- The toothed part of a worm wheel: 30 teeth, driven by a hardened steel worm. Datum: wheel axis and mid-plane.
- Worm: axis 63 away at 90 degrees, one right-hand start, axial module 3.15, 20 degrees, 31.5 pitch and 37.8 tip diameter.
- Iron hub: seat 58.09 to 58.10 across, from -13 to 13, with a 65 mm collar at -13. A key 16 wide stands up to 33 from the axis.
- Turns in a chamber 107 across.
- Tooth force 4.0 kN (190 Nm), sideways 0.57 kN, both reversing. The worm slides past at 2.3 m/s.
- Oil at up to 90 °C.
- The shop's hobbing machine can't feed radially into a wheel.
- 20,000 needed a year.

Sliding at 2.3 m/s under 4.0 kN calls for tin bronze against the steel worm. CuSn12 comes as centrifugally cast tube, which is dense and wastes little at the bore. It is turned to 103 x 26 with a 58 H7 bore for the shrink fit, and the keyway is broached.

Straight teeth would meet the worm only at a point. These wrap round it and touch along lines, with a throat 100.8 mm across. A hob fed in radially cuts them in minutes, but this shop's machine can't do that. Ball-milling takes an estimated hour a rim, so 20,000 rims would need 20,000 hours a year, or five machines running 4,000 hours each. The teeth are therefore hobbed by an outside gear cutter whose machine feeds radially, and only samples are ball-milled. The flanks fall away by 0.05 mm toward the faces, which lets oil in and spares the edges.

The roots lie 43.3 mm from the axis at the middle. About 9 mm of bronze is left between them and the keyway's corners, more than the 7.1 mm depth of a tooth. The key presses on the keyway's side with about 66 MPa.

CAD program (CadQuery, mm):

```python
"""Wheel rim."""

import math
import cadquery as cq

CENTRES = 63
MODULE = 3.15
TEETH = 30
PRESSURE_ANGLE = 20
LEAD, WHEEL_R = math.pi * MODULE, MODULE * TEETH / 2
WORM_R = CENTRES - WHEEL_R
RIM_R = 51.5
RIM_W = 26
RIM_BORE = 58
CROWN = 0.05  # the wheel's flanks fall away toward its faces, which lets oil in and spares the edges
RIM_KEY_W = 16
RIM_KEY_TO, KEYWAY_R = RIM_BORE / 2 + 4.3, 0.4


def wheel_flank(z, side):
    """From root to tip, the flank that the worm's thread rolls out in the wheel's plane z."""
    slope, rise = math.tan(math.radians(PRESSURE_ANGLE)), LEAD / (2 * math.pi)
    first, last = math.sqrt((WORM_R + 1.1 * MODULE) ** 2 - z * z), CENTRES - RIM_R + 0.3
    points = []
    for h in (first + (last - first) * k / 5 for k in range(6)):  # from the worm's axis
        r = math.hypot(h, z)
        thread = rise * math.atan2(z, h) + side * (LEAD / 4 + CROWN * (2 * z / RIM_W) ** 2 - (r - WORM_R) * slope)
        contact = (h - WORM_R) / (rise * z / r ** 2 + side * slope * h / r)
        x, turn = CENTRES - h, (thread - contact) / WHEEL_R
        points.append(cq.Vector(
            x * math.cos(turn) - contact * math.sin(turn),
            x * math.sin(turn) + contact * math.cos(turn),
            0,
        ))
    return points


def tooth_gap():
    """The teeth wrap round the worm, and touch it along lines."""
    sections = []
    for z in (k * (RIM_W + 1) / 6 for k in range(-3, 4)):
        left, right = wheel_flank(z, 1), wheel_flank(z, -1)
        root = (left[0] + right[0]).normalized() * (CENTRES - math.sqrt((WORM_R + 1.25 * MODULE) ** 2 - z * z))
        section = (
            cq.Workplane("XY", origin=(0, 0, z))
            .spline(left[::-1])
            .threePointArc(root, right[0])
            .spline(right)
            .close()
        )
        sections.append(section.val())
    return cq.Solid.makeLoft(sections)


def rim_outline():
    r, half = RIM_BORE / 2, RIM_W / 2
    return [(r, 0.6 - half), (r + 0.6, -half), (RIM_R - 2, -half), (RIM_R, 2 - half), (RIM_R, half - 2), (RIM_R - 2, half), (r + 0.6, half), (r, half - 0.6)]


gap = tooth_gap()
gaps = [gap.rotate((0, 0, 0), (0, 0, 1), (k + 0.5) * 360 / TEETH) for k in range(TEETH)]

throat = (
    cq.Workplane("XZ")
    .moveTo(CENTRES, 0)
    .circle(WORM_R - MODULE)
    .revolve(360, (0, 0, 0), (0, 1, 0))
)
keyway = (
    cq.Workplane("XY", origin=(-RIM_KEY_TO / 2, 0, 0))
    .box(RIM_KEY_TO, RIM_KEY_W, 2 * RIM_W)
    .edges("|Z")
    .fillet(KEYWAY_R)
)

rim = (
    cq.Workplane("XZ")
    .polyline(rim_outline())
    .close()
    .revolve(360, (0, 0, 0), (0, 1, 0))
    .cut(throat)
    .cut(cq.Workplane("XY").newObject(gaps))
    .cut(keyway)
)

result = rim
```
